Front top cover of an indoor robot, carrying its switches and warning lamp. Origin: drive axle's centre; x right as seen from the front, y aft, heights above floor, in mm.

- Rests on the side shells, whose top edge is an arc: 490 high at y −360, 411 at y −120.
- Two pillars at (±32, −180) end at 504; M5 screws from above clamp the cover and the lamp's foot to them.
- A rear lid begins at y −149.
- A 28 handlebar post stands at (0, −330), with a 5 cable at (−14, −315). The cover must come off without dismantling the post's top.
- Stop button, 22.5 hole: (104, −203). Key switch, 16.5 hole: (91, −241).
- Leads for lamp and scanner, 18 holes: (0, −268), (32, −222).
- The stop button gets slapped.
- Required: 200 a year.

A cover this wide, at 200 a year, suits vacuum forming over a single tool. ABS takes the shape and the knocks. The wall is 3 mm as drawn.

The flat top at 507 mm lies directly on the pillars, so a slap on the stop button finds a support 76 mm away. The sides have 8° of draft to leave the tool, and the upper edge has a 7 mm radius so that the sheet doesn't thin at a sharp corner. The sides run out into a brim that follows the shells' arc and rests on them.

At the nose the brim has an open notch, 32 mm wide, with 2 mm of room round the post. A smaller slot takes the cable. The cover can therefore be lifted and drawn off to the rear while the post stays whole. The openings are trimmed and drilled after forming.

The model, in build123d:

```python
"""Top deck."""

from math import asin, cos, radians, sin, sqrt, tan
from build123d import *

CLEAR = {3: 3.4, 4: 4.5, 5: 5.5, 6: 6.6}
WALL = 3  # vacuum-formed ABS, as drawn down
NOSE_Y, TAIL_Y = -344, 208
NOSE_R, SIDE_R, HIP_R = 220, 530, 220  # three tangent arcs make the plan
NOSE_A, HIP_A, TAIL_A = 60, 90, 156  # headings at which they end, from straight ahead
WAIST_Z = 230
TUMBLE_R = 2000
SHOULDER = [(-360, 490), (-120, 411), (230, 232)]  # (y, z) of the arc on which deck and lid lie
TOP_Z = 507
CREST_Y = -150
DECK_EDGE = [(28, -315), (123, -245), (184, CREST_Y)]  # plan of the deck's top edge
DECK_DRAFT, DECK_R, MAST_NOTCH = 8, 7, 32
MAST_Y = -330
STOP_AT, KEY_AT = (104, -203), (91, -241)
SWITCH_HOLES = {22.5: [STOP_AT], 16.5: [KEY_AT]}  # IEC 60947-5-1 panel holes, 22 and 16
BEACON_AT = (0, -268)
SCANNER_AT = (32, -222)
LEAD_HOLES = {18: [BEACON_AT, SCANNER_AT]}
CABLE_AT = (-14, -315)
CABLE_NOTCH = 10
PILLAR_AT = [(32, -180), (-32, -180)]


def span(x0, x1, y0, y1, radius=0, mode=Mode.ADD):
    """A rectangle by its limits."""
    with Locations(((x0 + x1) / 2, (y0 + y1) / 2)):
        if radius:
            RectangleRounded(abs(x1 - x0), abs(y1 - y0), radius, mode=mode)
        else:
            Rectangle(abs(x1 - x0), abs(y1 - y0), mode=mode)


def block(x0, x1, y0, y1, z0, z1, mode=Mode.ADD):
    """A box by its limits."""
    with Locations(((x0 + x1) / 2, (y0 + y1) / 2, (z0 + z1) / 2)):
        Box(abs(x1 - x0), abs(y1 - y0), abs(z1 - z0), mode=mode)


def rod(d, z0, z1, at=((0, 0),), mode=Mode.ADD):
    """A cylinder along the z of each place."""
    with Locations(*at), Locations((0, 0, (z0 + z1) / 2)):
        Cylinder(d / 2, abs(z1 - z0), mode=mode)


def bore(d, z0, z1, at=((0, 0),)):
    rod(d, z0, z1, at, Mode.SUBTRACT)


def pierce(plane, holes, reach):
    """Holes {diameter: places} that reach so far to both sides of a plane."""
    for d, spots in holes.items():
        with Locations(plane):
            bore(d, -reach, reach, spots)


def heading(angle):
    return Vector(sin(radians(angle)), -cos(radians(angle)), 0)


def plan_arcs():
    """Centre, radius, first and last heading of each arc of the right flank."""
    nose = Vector(0, NOSE_Y + NOSE_R, 0)
    side = nose - heading(NOSE_A) * (SIDE_R - NOSE_R)
    hip = side + heading(HIP_A) * (SIDE_R - HIP_R)
    return [(nose, NOSE_R, 0, NOSE_A), (side, SIDE_R, NOSE_A, HIP_A), (hip, HIP_R, HIP_A, TAIL_A)]


def on_flank(angle, z=0, inset=0):
    """The plane that touches the right flank at a heading and height, z outward."""
    centre, radius = next((c, r) for c, r, _, last in plan_arcs() if angle <= last)
    lean = asin(max(z - WAIST_Z, 0) / TUMBLE_R)
    out = heading(angle) * cos(lean) + Vector(0, 0, sin(lean))
    point = centre + heading(angle) * (radius - TUMBLE_R * (1 - cos(lean))) + Vector(0, 0, z)
    return Plane(point - out * inset, x_dir=heading(angle + 90), z_dir=out)


def plan_point(angle, inset=0, z=0):
    return tuple(on_flank(angle, z, inset).origin)[:2]


def shoulder_circle():
    arc = Edge.make_three_point_arc(*SHOULDER)
    return arc.arc_center, arc.radius


def shoulder_z(y, lift=0):
    centre, radius = shoulder_circle()
    return centre.Y + sqrt((radius + lift) ** 2 - (y - centre.X) ** 2)


def shoulder_point(angle):
    return plan_point(angle, z=shoulder_z(plan_point(angle)[1]))


def plan_outline(point):
    """The whole plan through point(heading), closed behind the hips."""
    with BuildSketch() as plan:
        with BuildLine():
            for _, _, first, last in plan_arcs():
                ThreePointArc(point(first), point((first + last) / 2), point(last))
            Polyline(point(TAIL_A), (0, point(TAIL_A)[1]), point(0))
        make_face()
        mirror(about=Plane.YZ)
    return plan.sketch


def under_shoulder(lift=0):
    ys = (NOSE_Y - 50, 0, TAIL_Y + 50)
    with BuildPart() as room:
        with BuildSketch(Plane.YZ):
            with BuildLine():
                arc = ThreePointArc(*((y, shoulder_z(y, lift)) for y in ys))
                Polyline(arc @ 1, (ys[-1], 0), (ys[0], 0), arc @ 0)
            make_face()
        extrude(amount=320, both=True)
    return room.part


def deck_body(inset):
    """The pointed top deck standing on the shoulder."""
    edge = Edge.make_three_point_arc(*DECK_EDGE)
    rim = edge.radius - inset * tan(radians(45 - DECK_DRAFT / 2))
    with BuildPart() as body:
        with BuildSketch(Plane(edge.arc_center, x_dir=(0, -1, 0), z_dir=(-1, 0, 0))) as side:
            Polygon((0, TOP_Z - 130), (rim + (130 - inset) * tan(radians(DECK_DRAFT)), TOP_Z - 130), (rim, TOP_Z - inset), (0, TOP_Z - inset), align=None)
            fillet(side.vertices().sort_by_distance((rim, TOP_Z))[0], DECK_R - inset)
        revolve(axis=Axis(edge.arc_center, (0, 0, 1)), revolution_arc=75)
        add(under_shoulder(WALL - inset))
        block(-10, 300, NOSE_Y - 40, CREST_Y + 25 + inset, 0, TOP_Z + 1, Mode.INTERSECT)
        fillet(body.faces().filter_by(GeomType.CONE).edges().filter_by(GeomType.BSPLINE), WALL + inset)
        split(bisect_by=Plane.YZ)
        mirror(about=Plane.YZ)
    return body.part


def brim_outline(front, rear):
    with BuildSketch() as brim:
        add(plan_outline(shoulder_point))
        span(-300, 300, front, rear, mode=Mode.INTERSECT)
        with Locations((0, MAST_Y - 10)):
            SlotCenterToCenter(20, MAST_NOTCH, rotation=90, mode=Mode.SUBTRACT)
    return brim.sketch


with BuildPart() as deck:
    add(deck_body(0))
    extrude(brim_outline(NOSE_Y, CREST_Y), TOP_Z + 10, dir=(0, 0, 1), mode=Mode.INTERSECT)
    add(deck_body(WALL), mode=Mode.SUBTRACT)
    pierce(Plane.XY.offset(TOP_Z), {**SWITCH_HOLES, **LEAD_HOLES, CLEAR[5]: PILLAR_AT}, 2 * WALL)
    with BuildSketch(Plane.XY.offset(TOP_Z)):  # the cable's notch, under the lamp's foot
        SlotCenterPoint((Vector(0, MAST_Y) + CABLE_AT) / 2, CABLE_AT, CABLE_NOTCH)
    extrude(amount=-40, mode=Mode.SUBTRACT)

result = deck.part
```
